A small opening in a robot's hollow arm gives a technician access to a cable clip. Its thin cover needs a seal. Positions are from the opening's centre, x across and y along the arm.

- Opening: 36 × 72 mm, corner radius 11 mm.
- Cover: 2 mm aluminium sheet, 60 × 108 mm, corner radius 10 mm.
- Four M4 screws at (±21, ±45). They are run down to a gap of 1.3 mm and held by threadlocker.
- The arm is hosed down between hires and swings fast; the seal must not creep out of the joint.
- 300 seals a year.

A 2 mm cover held only at its corners, 90 mm apart, can't press hard in between. The seal therefore has to be soft: closed-cell foam, 2 mm thick, squeezed to 1.3 mm. Solid rubber would lift the middle of the sheet.

The piece is 59 × 107 mm, set 0.5 mm inside the cover's edge so that the water jet finds no lip to peel. The window equals the opening. That leaves lands of 11.5 mm at the sides and 17.5 mm at the ends, where the screws pass. Their four 4.5 mm holes keep the foam from creeping as the arm swings.

One stroke of a steel-rule die makes it.

CAD program (CadQuery, mm):

```python
"""Access gasket, drawn as cut. The opening's centre is at (0, 172); the arm's face is at z = -214.5, and the cover lies toward -z."""

import cadquery as cq

SPONGE, SPONGE_GAP = 2, 1.3  # thickness as cut, and squeezed, under sheet covers whose screws stand far apart: soft closed-cell NBR foam, ASTM D1056 2B1
M4_CLEAR = 4.5
ACCESS_AT, ACCESS_FACE = (0, 172), -214.5

start = ACCESS_FACE + (SPONGE - SPONGE_GAP) / 2
plane = cq.Plane(origin=(*ACCESS_AT, start))

outline = (
    cq.Workplane(plane)
    .rect(60 - 2 * 0.5, 108 - 2 * 0.5)
    .extrude(-SPONGE)
    .edges("|Z")
    .fillet(10 - 0.5)
)
window = cq.Workplane(plane).rect(36, 72).extrude(-SPONGE).edges("|Z").fillet(11)
screws = (
    cq.Workplane(plane)
    .rarray(2 * 21, 2 * 45, 2, 2)
    .circle(M4_CLEAR / 2)
    .extrude(-SPONGE)
)

result = outline.cut(window).cut(screws)
```
